We need the seal under a plastic lid on a robot joint. It has to keep out dust and splashes to IP54, and survive the lid coming off for service.

The joint's barrel is Ø150 and is cut off at a 20° slope, so its rim is an oval, 150 × 159.6 mm. The rim's land is about 2.9 mm wide on the high side and 3.9 mm on the low side. The lid has a skirt that reaches down round the rim, 150.5 × 160.2 mm inside. When its screws are tight the lid stands on pillars, which leaves a gap of 2.0 mm between lid and rim.

The screws are small and the lid is thin, so the seal must press lightly. Fitters hold the lid upside down and turn it over to fit it; the seal should not fall out. We build 6,000 of these joints a year.

A soft closed-cell foam suits a thin lid: it closes the gap with little force and springs back when the lid is opened. It is cut from 3 mm sheet on a steel-rule die. In the 2.0 mm gap it is squeezed by a third.

The ring is cut flat as an oval, because that is the shape of the sloping rim. Its outside measures 151.1 × 160.8 mm, 0.3 mm a side more than the lid's skirt at the narrow axis. That oversize grips the skirt, so the gasket stays in the lid without glue while the lid is turned over.

The ring is 3.8 mm wide at the narrow axis and 4.04 mm at the long one. It covers practically the whole land all round, and small errors in placing the lid do not uncover it.

CAD program (build123d, mm):

```python
"""Large lid gasket."""

from dataclasses import dataclass
from math import cos, radians
from build123d import *

WALL = 3
DECK = 5  # wall behind the motor
GASKET = 3
GASKET_WIDTH = 3.8
SKIRT_PLAY, GASKET_GRIP = 0.25, 0.3  # a side: the skirt round its housing, and the gasket's oversize, by which it stays in the lid
BEARING_SPRING = 0.8  # fitted height of the spring behind the front bearing
HEAVY_WIRE = 2.6
BUSH_WALL = 1.5


@dataclass(frozen=True)
class Spindle:
    """Diameters of what turns with a motor; base, shoulder and elbow share one set"""

    name: str
    bearing: str
    journal: float
    bearing_outside: float
    bearing_width: float
    inner_ring: float
    cam_seat: float
    rotor_seat: float
    hub_seat: float
    bore: float
    axle: float
    axle_bore: float
    star_bore: float
    clip_groove: tuple  # for the clutch's lugless circlip: diameter, ring thickness
    star: float
    disc: float
    magnet: float
    lining: float
    lead_hole: float
    plug_row: float  # from the axis to the four plugs of the harness
    port_wire: float
    shaft_seal: tuple  # on the journal: outside, width
    axle_seal: tuple  # between shaft and axle: outside, width
    shaft_ring: tuple  # lugless retaining ring: groove diameter, thickness, breadth
    bore_ring: tuple  # likewise

    pin_radius = property(lambda s: s.star / 2 + 2.5)
    axle_foot = property(lambda s: s.axle + 0.5)
    axle_end = property(lambda s: s.axle - 1)
    hub_r = property(lambda s: s.star_bore / 2 - 0.1)
    eye = property(lambda s: s.axle_end / 2 + BUSH_WALL)  # radius of the hole in the guide plate


HEAVY = Spindle(
    "Large", "6805", 25, 37, 7, 28.8, cam_seat=28, rotor_seat=24, hub_seat=22, bore=18, axle=15, axle_bore=12, star_bore=30, clip_groove=(29, 1.2), star=56, disc=48, magnet=36,
    lining=40, lead_hole=10, plug_row=26, port_wire=HEAVY_WIRE, shaft_seal=(32, 4), axle_seal=(21, 3), shaft_ring=(24.2, 1.2, 2), bore_ring=(38.2, 1.5, 2.3),
)


@dataclass(frozen=True)
class Module:
    """One size of joint. Its origin is where the port's axis crosses the joint's, with z toward the lid and x out of the port."""

    name: str
    spindle: Spindle
    r: float  # barrel and port
    out: float  # to the face of the output flange
    port: float  # to the seat in the port
    top: float  # to the top of the lid
    rim: float  # to the middle of the slanted rim
    slant: float
    seam: float  # from the flange face to the barrel
    deck: float
    bolt: tuple  # coupling: thread, length, radius
    lid_angles: tuple
    lid_radius: float
    gear_size: int
    gear_r: float
    spline_r: float
    cup_r: float
    stack: tuple  # from the flange face: circular spline, outer ring, end plate, shoulder
    teeth_width: float
    gear_screw: tuple  # thread, length, radius
    flange_screw: tuple  # thread, length, radius
    motor: tuple  # stator, rotor, stack length, end turns
    grams: tuple  # flexspline, circular spline, wave generator, stator, rotor
    rating: tuple  # the gear's greatest mean N m, the joint's peak N m, degrees a second, A rms at that peak, the motor's N m per A
    clutch: tuple  # the slip clutch's wave spring: newtons as fitted, free length
    lead: float  # the wires of the motor and those in the axle

    end = property(lambda m: m.seam - m.out)
    shoulder = property(lambda m: m.stack[3] - m.out)
    stator_top = property(lambda m: m.deck - DECK - 1 - m.motor[3])
    flange_floor = property(lambda m: m.stack[0] - m.spindle.bearing_width - BEARING_SPRING)
    plate = property(lambda m: m.stack[3] - m.stack[2])
    rear_bearing = property(lambda m: m.stack[3] - m.spindle.shaft_seal[1] - 2 - m.spindle.bearing_width)  # from the flange face
    sleeve_r = property(lambda m: m.motor[0] / 2 + WALL)
    riser = property(lambda m: (m.sleeve_r + m.r - WALL) / 2)  # where the wires climb from the port
    board_r = property(lambda m: m.lid_radius + 5)
    gear_angles = property(lambda m: [(m.lid_angles[0] + a) % 360 for a in range(0, 360, 30)])


LARGE = Module(
    "Large", HEAVY, r=75, out=93, port=83, top=92, rim=55, slant=20, seam=13.5, deck=32, bolt=(6, 16, 65.5), lid_angles=(30, 90, 150, 210, 270, 330), lid_radius=60,
    gear_size=32, gear_r=71, spline_r=55, cup_r=40.5, stack=(15, 27, 57, 62), teeth_width=14, gear_screw=(5, 45, 66), flange_screw=(5, 20, 50),
    motor=(110, 64, 30, 9), grams=(1450, 1250, 300, 1450, 430), rating=(216, 330, 120, 18, 0.23), clutch=(350, 5.2), lead=HEAVY_WIRE,
)
m = LARGE

outside = m.r + SKIRT_PLAY + GASKET_GRIP
with BuildPart() as gasket:
    with BuildSketch():
        for radius, mode in ((outside, Mode.ADD), (outside - GASKET_WIDTH, Mode.SUBTRACT)):
            Ellipse(radius / cos(radians(m.slant)), radius, mode=mode)
    extrude(amount=GASKET)

result = gasket.part
```
